This is the outer arm of a folding spraying drone. It carries one lift motor and its three 4 mm phase wires, which run inside. Take the tube's inner end as datum.

- The inner end sits in a slit socket, 30.1 mm bore and 38 mm deep. An M3 peg screw enters from above at 18.5 mm.
- The outer end sits in a like bore, 35 mm deep, whose floor is at 243 mm. Two M3 peg screws enter horizontally, one from each side, at 224 mm.
- The rotor's axis is at 293 mm. Full thrust is 137 N upward.

The pegs decide whether the motor stands level. Chafed wires must not become live to the arm. It is used outdoors and rinsed with water. Keep it under 100 g, and put low cost before the last few grams. We need 800 a year.

Bending is greatest where the tube leaves the inner socket: 137 N x 255 mm = 35 N·m. A 30 mm tube with a 2 mm wall has a section modulus of 1,155 mm³, so the stress is 30 MPa, which is low for glass-epoxy.

Carbon tube would be stiffer and lighter, but it costs more and conducts. G10 insulates the wires, and this length weighs about 80 g. The 26 mm bore leaves ample room for them.

The tube is sawn to 243 mm and fills both sockets to their floors. It has one 3.2 mm hole in the top wall at 18.5 mm, and a cross hole through both side walls at 224 mm. One jig drills both ends, because any twist between the holes would tilt the motor. Both holes lie inside the sockets, away from the free span.

The part in build123d (millimetres):

```python
"""Arm tube. It lies along x, with z up; its inner end, the datum, is at x = 9."""

from build123d import *

UP = (Align.CENTER, Align.CENTER, Align.MIN)
CUT = Mode.SUBTRACT
M3_HOLE = 3.2
ROTOR_R, HINGE_R = 600, 298
TUBE_D = 30
TUBE_WALL = 2
FLANGE_T = 9
PEG_X = 27.5
MOUNT_SEAT = -50
MOUNT_PEG = -69
ARM_L = ROTOR_R + MOUNT_SEAT - HINGE_R - FLANGE_T


def toward(point, way):
    """A place at the point, with its z along the way."""
    return Location(Plane(origin=point, z_dir=way))


def hole(point, way, d, depth):
    with Locations(toward(point, way)):
        Cylinder(d / 2, depth, align=UP, mode=CUT)


ARM_HOLES = [(PEG_X, (0, 0, 1), False), (ROTOR_R - HINGE_R + MOUNT_PEG, (0, 1, 0), True)]
d = TUBE_D
wall = TUBE_WALL
start = FLANGE_T
end = FLANGE_T + ARM_L
holes = ARM_HOLES

with BuildPart() as piece:
    with BuildSketch(Plane.YZ.offset(start)):
        Circle(d / 2)
        Circle(d / 2 - wall, mode=CUT)
    extrude(amount=end - start)
    for x, way, through in holes:
        hole(Vector(x, 0, 0) + Vector(way) * d / 2, -Vector(way), M3_HOLE, d if through else d / 2)

result = piece.part
```
